A cam disc on the front of a sliding sleeve sets the diameter to which a machine peels steel bar. Design the part that locks this disc at any angle, lets it turn when slackened, and shows the setting.

Distances are forward from the sleeve's front face:
- **Sleeve flange:** 250 outside, 208 bore, four M6 threads on a 233 circle.
- **Cam disc:** lies on the flange. Its diameter is 215.9 from 0 to 4 and 207.9 from 4 to 8. It turns through 66 degrees, from -26 to +40, for peeled diameters of 38.7 to 13. Angles count clockwise, seen from the front. An index line is cut in its front, near the edge; at setting 0 it stands 40 degrees on from a thread.
- **Stop roller:** bears on your front face from radius 115 outward, with about 200 N, once for each bar, while the head turns at 63 rpm.

Coolant and scale everywhere. The setting is changed with each bar size. One per machine, 400 a year.

The disc's stepped rim invites a ring that hooks over it. I turn the ring from 42CrMo4, as a steel roller runs on its face for every bar.

It is 250 outside and 208 inside. A lip 4 mm thick reaches over the disc's rim. Outside the lip the ring is 7.8 thick, while disc and lip together make 8. So the screws pull the lip hard on the disc before the ring can touch the sleeve, and the 0.2 gap is what makes it clamp. Slackened, the ring still holds the disc in place while it turns.

The four M6 screws lie in the roller's track, so they are countersunk flush.

The scale is engraved 0.3 deep beside the disc's index line, where paint would wear off. It has a line every 5 degrees over the range, with every fourth one longer.

CAD program (OpenSCAD, mm):

```openscad
// Clamp ring. z = 0 is its front face, 8 mm forward of the sleeve's face when clamped;
// z points back to the sleeve, so angles count clockwise as seen from the front.

$fn = 96;

BODY_R = 104;
FLANGE_R = 125;
DISC_T = 8;
DISC_RIM = 108;
CLAMP_CIRCLE = 233;
PEEL_TURN = [-26, 40];  // scale of the peeled diameter, 38.7 to 13
TICK_STEP = 5;
TICK_ANGLE = 40;
TICK_DEPTH = 0.3;
CLAMP_SCREW = 6;
CLEAR = 6.6;
eps = 0.01;

module ring() {
    top = DISC_T - 0.2;
    step = DISC_T / 2;
    rotate_extrude($fn = 360)
        polygon([
            [BODY_R + 0.3, 0],
            [FLANGE_R - 0.5, 0],
            [FLANGE_R, 0.5],
            [FLANGE_R, top],
            [DISC_RIM + 0.5, top],
            [DISC_RIM, top - 0.5],
            [DISC_RIM, step],
            [BODY_R + 0.5, step],
            [BODY_R, step - 0.5],
            [BODY_R, 0.3]
        ]);
}

// Screw hole along z, countersunk at z = 0
module countersunk(d, through) {
    rim = 1.12 * d;
    r = CLEAR / 2;
    rotate_extrude()
        polygon([[0, -eps], [rim, -eps], [rim, 0], [r, rim - r], [r, through], [0, through]]);
}

module tick(start, end) {
    hull()
        for (r = [start, end])
            translate([r, 0]) circle(d = 1);
}

module scale_ticks() {
    translate([0, 0, -eps])
        linear_extrude(TICK_DEPTH + eps)
            for (a = [PEEL_TURN[1] : -TICK_STEP : PEEL_TURN[0]])
                rotate(TICK_ANGLE + a)
                    tick(BODY_R + 1.5, BODY_R + (a % (4 * TICK_STEP) == 0 ? 10 : 6));
}

difference() {
    ring();
    for (k = [0 : 3])
        rotate(90 * k)
            translate([CLAMP_CIRCLE / 2, 0, 0])
                countersunk(CLAMP_SCREW, DISC_T);
    scale_ticks();
}
```
